Closes the underside of a round buffet warmer and carries its power board. 4,000 a year.

Datum: the cover's upper face, and the drum's axis; x points to the rear.
- Drum: inside radius 179.2 mm, its lower edge 7 mm below the datum. Spills run down its outside and drip off that edge.
- Four supports rest on the upper face at 45, 135, 225 and 315°, with M4 threads at radius 166 mm.
- Power board: four press-in M3 spacers for 4.2 mm holes, at x = 77 and 131, y = ±47 mm.
- Earth: a press-in M4 stud for a 4 mm hole at (85, 85).
- Cord: a push-in clip for a 4.8 mm hole at (152, 48).
- The drum has no other air openings, and the board needs some air. Fingers must stay out.
- Inside it is dry, but for traces of spills that may creep in at screws in the drum's wall. The cover comes off for service.

The cover touches no food and lies out of the spills' main path, so 1 mm galvanised steel is enough. It also gives the earth stud a metal base.

It is a shallow drawn dish: the blank's edge is turned down 6.5 mm, which stiffens the disc and centres it in the drum with 0.3 mm to spare all round. The rim ends 0.5 mm above the drum's own lower edge, so it doesn't show.

Air comes through 20 radial slots between radius 34 and 64 mm, together about 2,300 mm². That keeps them more than 110 mm inside the edge where spills drip off. They are 4 mm wide, too narrow for a finger.

The support screws get 4.5 mm holes, and the rest follow the spacers, stud and clip. All are pierced after drawing, so that they stay round and in place.

The part in FreeCAD (millimetres):

```python
"""Bottom cover."""

import math

import FreeCAD as App
import Part
from FreeCAD import Vector

SHELL_R = 180
LEG_ANGLES = (45, 135, 225, 315)
COVER_EARTH_AT = (85, 85)
CLIP_AT = (152, 48)
CLIP_HOLE = 4.8
STAY_R = SHELL_R - 1
COVER_T = 1
COVER_SCREW_R = 166
VENT_R = (36, 62)
VENT_W = 4
VENTS = 20
POWER_X = 104
POWER_HOLES = (94, 54)
COVER_R = STAY_R - 0.1
COVER_H = 6.5
BEND_R = 3.5  # outside of the bend
BEND_INNER_R = BEND_R - COVER_T

Z_AXIS = Vector(0, 0, 1)


def line(a, b):
    return Part.LineSegment(a, b).toShape()


def arc(a, b, c):
    return Part.Arc(a, b, c).toShape()


def hole(x, y, diameter):
    return Part.makeCylinder(diameter / 2, COVER_H, Vector(x, y, -COVER_H))


# dished sheet with its rim turned down
bend_x = COVER_R - BEND_R
diagonal = math.sqrt(0.5)
p1 = Vector(0, 0, 0)
p2 = Vector(bend_x, 0, 0)
outer_mid = Vector(bend_x + BEND_R * diagonal, 0, -BEND_R + BEND_R * diagonal)
p3 = Vector(COVER_R, 0, -BEND_R)
p4 = Vector(COVER_R, 0, -COVER_H)
p5 = Vector(COVER_R - COVER_T, 0, -COVER_H)
p6 = Vector(COVER_R - COVER_T, 0, -BEND_R)
inner_mid = Vector(bend_x + BEND_INNER_R * diagonal, 0, -BEND_R + BEND_INNER_R * diagonal)
p7 = Vector(bend_x, 0, -COVER_T)
p8 = Vector(0, 0, -COVER_T)
profile = Part.Wire([
    line(p1, p2),
    arc(p2, outer_mid, p3),
    line(p3, p4),
    line(p4, p5),
    line(p5, p6),
    arc(p6, inner_mid, p7),
    line(p7, p8),
    line(p8, p1),
])
cover = Part.Face(profile).revolve(Vector(0, 0, 0), Z_AXIS, 360)

# cover screws, earth and clip
holes = []
for angle in LEG_ANGLES:
    a = math.radians(angle)
    holes.append(hole(COVER_SCREW_R * math.cos(a), COVER_SCREW_R * math.sin(a), 4.5))
holes.append(hole(*COVER_EARTH_AT, 4))
holes.append(hole(*CLIP_AT, CLIP_HOLE))

# power supply, its terminals face the shell
for sx in (-1, 1):
    for sy in (-1, 1):
        holes.append(hole(POWER_X + sx * POWER_HOLES[1] / 2, sy * POWER_HOLES[0] / 2, 4.2))

# vents
r = VENT_W / 2
v1 = Vector(VENT_R[0], -r, -COVER_T)
v2 = Vector(VENT_R[1], -r, -COVER_T)
v3 = Vector(VENT_R[1], r, -COVER_T)
v4 = Vector(VENT_R[0], r, -COVER_T)
slot = Part.Wire([
    line(v1, v2),
    arc(v2, Vector(VENT_R[1] + r, 0, -COVER_T), v3),
    line(v3, v4),
    arc(v4, Vector(VENT_R[0] - r, 0, -COVER_T), v1),
])
vent = Part.Face(slot).extrude(Vector(0, 0, COVER_T))
vents = [vent.rotated(Vector(0, 0, 0), Z_AXIS, i * 360 / VENTS) for i in range(VENTS)]

cover = cover.cut(holes + vents)

result = cover
Part.show(result)
```
